In the three-stage drive of a toy robot's foot, this is the middle step: a 9-tooth pinion of module 0.5, on a shaft 10.25 mm away, drives it, and it drives a 34-tooth gear on the wheel axle, 10.75 mm away on the other side, for a reduction of 32:9 in and 34:9 out. Both mates have a pressure angle of 20°; the driving pinion's profile is shifted out by 0.4 module, and the driven gear's is shifted in by 0.4. It runs free on a fixed 2 mm steel pin, in a space 5.1 mm long; measured from the inner end of that space, the driving pinion reaches to 2.35 mm and the driven gear, 2.2 mm wide, begins at 2.75, while a turning hub 4.4 mm across on the wheel axle passes beside the driven side. A stalled wheel loads its teeth with 3.2 N, it turns at about 480 rpm, and 400,000 are made a year.

Both tooth rows are one acetal moulding, so the torque passes from row to row without a joint, and the plastic runs on the steel pin with little wear.

The large row has 32 teeth and is 2.2 mm wide. The small row has 9 teeth and ends 4.8 mm from the flat face, which leaves 0.3 mm of end play and 0.4 mm between the large row and the driven gear. At 3.2 N the small teeth see about 3.2 / (2.2 × 0.5 × 0.3) = 10 MPa, which is low for acetal.

Nine teeth would be badly undercut at standard proportions, so their profile is shifted out by 0.4 module, which the driven gear's inward shift matches, and the 32 teeth are shifted in by as much to suit the driving pinion. That also brings the large row's tip radius down to 8.3 mm. It clears the axle's hub by 0.25 mm, where unshifted teeth would leave 0.05.

The bore is 2.12 mm, with a countersink that helps it onto the pin.

The model, in build123d:

```python
"""Second gear.

z = 0 is the large row's flat face, 0.15 from the inner end of the gear's space when the end play is shared equally; z runs toward the outer end.
"""

from math import acos, cos, pi, radians, sin, tan
from build123d import *

MODULE = 0.5
SHIFT = 0.4
BACKLASH = 0.08
GEAR_W = 2.2
STAGES = [(8, 28), (9, 32), (9, 34)]
LAYERS = [6.9, 9.5, 12.1]
SHAFT_D = 2


def teeth(count, shift, first):
    """The outline of an involute gear with a tooth at the angle first."""
    pitch, angle = MODULE * count / 2, radians(20)
    base, root = pitch * cos(angle), pitch + MODULE * (shift - 1.25)
    tip = pitch + MODULE * (shift + (0.75 if shift > 0 else 1))
    involute = lambda r: tan(a := acos(min(base / r, 1))) - a
    half = lambda r: (MODULE * (pi / 2 + 2 * shift * tan(angle)) - BACKLASH) / (2 * pitch) + involute(pitch) - involute(r)
    at = lambda r, a: Vector(r * cos(a), r * sin(a))
    start, edges = max(base, root), []
    for k in range(count):
        a, b = radians(first) + 2 * pi * k / count, radians(first) + 2 * pi * (k + 1) / count
        up, down = ([at(r, a + s * half(r)) for r in (start, (start + tip) / 2, tip)[::-s]] for s in (-1, 1))
        foot = [down[-1], at(root, a + half(root)), at(root, b - half(root)), at(start, b - half(start))]
        edges += [Edge.make_three_point_arc(*up), Edge.make_line(up[-1], down[0]), Edge.make_three_point_arc(*down)]
        edges += [Edge.make_line(p, q) for p, q in zip(foot, foot[1:]) if (q - p).length > 1e-4]
    return Face(Wire(edges, sequenced=True))


def pinion_teeth(stage):
    return teeth(STAGES[stage][0], SHIFT, 180)


def wheel_teeth(stage):
    return teeth(STAGES[stage][1], -SHIFT, 180 / STAGES[stage][1])


stage = 1

with BuildPart() as gear:
    extrude(wheel_teeth(stage), amount=GEAR_W, dir=(0, 0, 1))
    extrude(pinion_teeth(stage + 1), amount=LAYERS[1] - LAYERS[0] + GEAR_W, dir=(0, 0, 1))
    with Locations(Plane.XY.rotated((180, 0, 0))):
        CounterSinkHole(SHAFT_D / 2 + 0.06, SHAFT_D / 2 + 0.35, counter_sink_angle=90)

result = gear.part
```
